Two of these, 28 mm apart, hold the swivelling seat that takes the brake rod's thrust. Datum: the axis of the front cross shaft, as (rearward, up).

A second shaft lies at (36, 6). Both are 9.95 mm in diameter, with spacer tubes between the plates. The seat's axis is at (33.1, 34.5). It turns in a pressed plain bush, 10 mm outside, with a 3 mm barrel and a flange on the inner side. One plate of the pair lies flat against the frame's wall, so its outer face must be clear.

The rod comes from the front, falling rearward at 17.5°. It carries a disc, 36 mm across, whose rear face is 15 mm in front of the seat's axis. The disc is wider than the gap between the plates.

Each plate takes 590 N along the rod, rearward. Indoors. 800 a year.

The bush's 3 mm barrel suggests 3 mm sheet, which leaves the outer face flush. I take S235, laser cut and flat, with no bends, so one shape serves both sides. The bush's hole presses 590 / (10 × 3) = 20 MPa, which mild steel bears easily.

The plate has a long foot over both shafts and a neck that rises to the seat. The two shafts take the tipping moment as a couple, 36 mm apart. Their holes are 10.2 mm, which slides over the 9.95 mm shafts. The seat's hole is reamed to 10 mm for the press fit.

The disc fixes the neck's front edge. I cut that edge square to the rod, 12.3 mm in front of the seat's axis, so it clears the disc by 2.7 mm and still leaves 7 mm of metal round the hole.

The plate is painted black, with the fits left bare.

CAD program (OpenSCAD, mm):

```openscad
// Support plate. Y is rearward and Z up from the brake pedal's pivot, so the brief's datum, the front cross shaft, is at (214, 17).

$fn = 96;
eps = 0.01;

function polar(length, angle, start = [0, 0]) = start + length * [cos(angle), sin(angle)];

function sum_first(v, n) = n == 0 ? 0 : v[n - 1] + sum_first(v, n - 1);

SHEET = 3;
SHAFT_HOLE = 10.2;
FIT_HOLE = 10;
SEAT_T = 10;
COLLAR_T = 5;
DISC_T = 2.5;
TUBE_L = [25, 38, 46];
CELL_T = 10;
BRAKE_TIES = [[214, 17], [250, 23]];
SUPPORT = [[203, 5, 9], [268, 13, 9], [257, 65.5, 2], [240, 70, 2], [229, 35, 6], [203, 26, 9]];  // y, z, corner radius
BRAKE_PIN = [63, 109.5];
BRAKE_SLOPE = -17.5;
BRAKE_COLLAR_AT = 54;
DISCS = [for (k = [0:3]) BRAKE_COLLAR_AT + COLLAR_T + k * DISC_T + sum_first(TUBE_L, k)];
BRAKE_REACH = DISCS[3] + DISC_T + CELL_T + SEAT_T / 2;  // pin to seat
BRAKE_SEAT = polar(BRAKE_REACH, BRAKE_SLOPE, BRAKE_PIN);

function xy(p) = [p[0], p[1]];
function unit(v) = v / norm(v);

// Arc that rounds the corner c between its neighbours, convex or concave.
function corner_arc(before, c, after, r) =
    let (
        a = unit(before - c),
        b = unit(after - c),
        half = acos(a * b) / 2,
        centre = c + unit(a + b) * r / sin(half),
        first = c + a * r / tan(half) - centre,
        from = atan2(first[1], first[0]),
        sweep = sign(a[1] * b[0] - a[0] * b[1]) * (180 - 2 * half),
        steps = ceil($fn * abs(sweep) / 360)
    )
    [for (i = [0:steps]) polar(r, from + sweep * i / steps, centre)];

module rounded_polygon(corners) {
    n = len(corners);
    polygon([
        for (i = [0:n - 1])
            each corner_arc(
                xy(corners[(i + n - 1) % n]),
                xy(corners[i]),
                xy(corners[(i + 1) % n]),
                corners[i][2]
            )
    ]);
}

module plate() {
    linear_extrude(SHEET)
        rounded_polygon(SUPPORT);
}

module hole(at, d) {
    translate([at[0], at[1], -eps])
        cylinder(d = d, h = SHEET + 2 * eps);
}

// Profile drawn in Y and Z, thickness along X
rotate([90, 0, 90])
    difference() {
        plate();
        for (p = BRAKE_TIES)
            hole(p, SHAFT_HOLE);
        hole(BRAKE_SEAT, FIT_HOLE);
    }
```
